- Large gear on the rotor of a small tube pump. It turns at 30 rpm, either way, with 0.65 N m in steady use and 2.6 N m at a stall.
- Datum: rear face of the plate that carries the bearing; distances run back from it along the shaft.
- Pinion: brass, module 1, 26 teeth, 20 degrees, teeth from 6 to 12 mm, axis 39 mm from the shaft. The wheel must halve its speed.
- Shaft: 5.98 mm, ends at 19 mm. A 2 mm cross hole at 15 mm takes a spring pin 16 mm long.
- Two posts beside the shaft leave a radius of 30 mm; a wall stands at 30 mm.
- It runs without oil, near a laboratory user's ear.
- 120 a year.

Half speed from 26 teeth asks for 52, and with module 1 that fits the 39 mm between the axes. The wheel is 54 mm across its tips, 3 mm clear of the posts.

Acetal runs dry and quietly on brass. The tooth force is 0.65 / 0.026 = 25 N, or about 10 MPa at the root of a 6 mm wide tooth; a stall makes it 41 MPa, which acetal bears for a moment. The blank is turned and reamed, and the teeth are hobbed, so no mould is needed.

A set screw would strip in plastic, so a cross pin drives the wheel. The hub is 16 mm across, as long as the pin, and 6 mm wide. On each side 5 mm of pin bears on it: at a stall 2,600 / 11 = 236 N on 10 mm2, or 24 MPa.

The model, in CadQuery:

```python
"""Pump wheel. z runs back along the shaft from the front of the teeth, which is 6 mm behind the plate's rear face; BACK here is only +y, across the shaft."""

import math
import cadquery as cq

BACKLASH = 0.1  # in modules
CROSS_PIN_D = 2  # spring pins, ISO 8752

JOURNAL = 6
WHEEL_TEETH = 52
GEAR_W = 6
GEAR_HUB = 6
CROSS_PIN_L = 16


def teeth(module, count, width):
    """Involute spur teeth, 20 degrees, the first one on +x."""
    pitch = module * count / 2
    base, root, tip = pitch * math.cos(math.radians(20)), pitch - 1.25 * module, pitch + module

    def involute(r):
        a = math.acos(base / r)
        return math.tan(a) - a

    def half(r):
        return (math.pi - BACKLASH) / (2 * count) + involute(pitch) - involute(r)

    def point(r, a):
        return (r * math.cos(a), r * math.sin(a))

    flank = (root + tip) / 2
    profile = cq.Workplane("XY").moveTo(*point(root, -half(root)))
    for k in range(count):
        middle = 2 * math.pi * k / count
        if k:
            profile = profile.lineTo(*point(root, middle - half(root)))
        profile = (
            profile
            .threePointArc(point(flank, middle - half(flank)), point(tip, middle - half(tip)))
            .lineTo(*point(tip, middle + half(tip)))
            .threePointArc(point(flank, middle + half(flank)), point(root, middle + half(root)))
        )
    return profile.close().extrude(width)


hub_d = CROSS_PIN_L

gear = (
    teeth(1, WHEEL_TEETH, GEAR_W)
    .faces(">Z").workplane().circle(hub_d / 2).extrude(GEAR_HUB)
    .faces(">Z").workplane().hole(JOURNAL)
)

cross_hole = (
    cq.Workplane("XZ", origin=(0, 0, GEAR_W + GEAR_HUB / 2))
    .circle(CROSS_PIN_D / 2)
    .extrude(CROSS_PIN_L, both=True)
)

result = gear.cut(cross_hole)
```
